- Job: a blue panel that marks the place where staff identify themselves on a delivery robot, and frames three devices there.
- It is glued to a flat, sloping ABS surface about 370 mm wide, which runs from a fold up to a rounded ridge 222 mm further.
- Datum: middle of the fold, measured up the slope.
- Devices standing on the surface: a round badge reader, 58 mm, 114 up; a round fingerprint reader, 28 mm, 62 up; a code scanner with round ends, 76 x 12 mm, 138 up and 84 to the right, its long axis turned 66 degrees from level. They stand 4.5 to 7 mm high.
- Load: finger pressure.
- Wiped daily with disinfectant; the colour must not wear off.
- 200 a year.

Colour that is wiped every day should go right through, so I cut the panel from blue acrylic sheet and do not paint it. The surface below carries it everywhere, and 2 mm is enough. The devices then stand 2.5 mm or more above it and are easy to find with a finger.

Their openings are 0.3 mm larger all round: 58.6 and 28.6 mm, and a slot of 76.6 x 12.6 mm. That keeps the joint narrow and still lets panel and devices go together freely. Between the two round openings 8.4 mm of sheet remains.

The outline starts about 70 mm wide near the fold and spreads to about 309 mm below the ridge, ending 211 mm up, just short of the rounding. Its corners have a radius of 8 mm.

Everything is flat, so one laser cut makes it. Cut acrylic edges can craze under alcohol, and this has to be tried with the hospital's disinfectant.

The part in build123d (millimetres):

```python
"""Fascia."""

from build123d import *

TRIM_T = 2
FASCIA = [(38, 24), (82, 88), (136, 128), (157, 211)]  # half width, distance up the ramp
READERS = [(58, 114), (28, 62)]  # diameter, distance up the ramp
SCANNER_AT = (84, 138)
SCANNER = (76, 12)
SCANNER_TURN = 66


def both_sides(half):
    """An outline that is symmetric about x = 0, from its right half."""
    return [*half, *((-x, *rest) for x, *rest in reversed(half))]


def rounded(corners, radius=0):
    """A sketch through corners (u, v) or (u, v, radius)."""
    with BuildSketch(mode=Mode.PRIVATE) as outline:
        area = sum(a[0] * b[1] - a[1] * b[0] for a, b in zip(corners, corners[1:] + corners[:1]))
        Polygon(*[c[:2] for c in (corners if area > 0 else corners[::-1])], align=None)
        for u, v, *own in corners:
            if r := own[0] if own else radius:
                fillet(outline.vertices().sort_by_distance((u, v, 0))[0], r)
    return outline.sketch


with BuildPart() as fascia:
    with BuildSketch():
        add(rounded(both_sides(FASCIA), 8))
        for d, up in READERS:
            with Locations((0, up)):
                Circle(d / 2 + 0.3, mode=Mode.SUBTRACT)
        with Locations(SCANNER_AT):
            SlotOverall(SCANNER[0] + 0.6, SCANNER[1] + 0.6, rotation=SCANNER_TURN, mode=Mode.SUBTRACT)
    extrude(amount=TRIM_T)

result = fascia.part
```
